- Ties together the front ends of two side plates that hold a servo, in the head that tilts a drone's rotor.
- Datum: the tilt axis; x forward, z up.
- The side plates' inner faces are 34 mm apart. Each plate is 2 mm thick and 22 mm high, ends at x 18.5, and has clearance holes for M2.5 x 8 screws at x 14.5, z ±6.
- The servo's front face is at x 10.
- The rotor's cradle swings over the front. Nothing may reach 22 mm from the axis.
- The rotor's torque, up to 0.95 N m about the vertical, pushes one plate forward and the other back.
- Vibration, rain, dust.
- Make 200 a year, as light as is sensible.

With plates about 36 mm apart between their middles, 0.95 N m becomes 0.95 / 0.036 = 26 N forward on one and back on the other. The tie needs square ends and good threads to resist that racking, so it is milled from 6061-T6 and anodised against rain.

It measures 34 x 21 x 5 mm. It lies from x 12 to 17, 2 mm clear of the servo. Its front corners are √(17² + 10.5²) = 20 mm from the tilt axis, which leaves 2 mm to the cradle.

Each end has two M2.5 threads, 12 mm apart, so it can't pivot on one screw. They are 7 mm deep, and the screw uses 6 mm after passing the side plate. A jig holds the plate on end for these four holes.

Two upright slots, 6 x 11 mm, lighten the middle and leave a 3 mm web between them. They stay clear of the drilled holes' ends.

The model, in build123d:

```python
"""Tilt cross plate, drawn lying on its front face: x runs across the drone, y up and z aft. The origin is 17 mm ahead of the tilt axis."""

from build123d import *

SERVO_HALF = 17
CROSS_THICK = 5
PLATE_SCREW_Z = 6
CUT = Mode.SUBTRACT


def rod(d, start, end):
    way = Vector(end) - Vector(start)
    return Solid.make_cylinder(d / 2, way.length, Plane(start, z_dir=way))


def drilled(d, at, along, depth):
    """A blind hole, with the drill's point."""
    way = Vector(along).normalized()
    point = Solid.make_cone(d / 2, 0, 0.3 * d, Plane(Vector(at) + way * depth, z_dir=way))
    return rod(d, Vector(at) - way, Vector(at) + way * depth).fuse(point)


def side_holes(width, places):
    """M2.5 holes in both ends of a piece that lies between two plates: at, along."""
    return [(Vector(s * width, y, z), Vector(-s, 0, 0)) for s in (-1, 1) for y, z in places]


TAP_DEPTH = 7


def tapped(holes, depth=TAP_DEPTH):
    return [drilled(2.05, at, along, depth + 1).fuse(rod(2.5, at, at + along * depth)) for at, along in holes]


CROSS_PLATE_SIDES = side_holes(SERVO_HALF, [(-PLATE_SCREW_Z, CROSS_THICK / 2), (PLATE_SCREW_Z, CROSS_THICK / 2)])

with BuildPart() as plate:
    with BuildSketch():
        RectangleRounded(2 * SERVO_HALF, 21, 1)
        with Locations((-4.5, 0)):
            SlotOverall(11, 6, rotation=90, mode=CUT)
        with Locations((4.5, 0)):
            SlotOverall(11, 6, rotation=90, mode=CUT)
    extrude(amount=CROSS_THICK)
    add(tapped(CROSS_PLATE_SIDES), mode=CUT)

result = plate.part
```
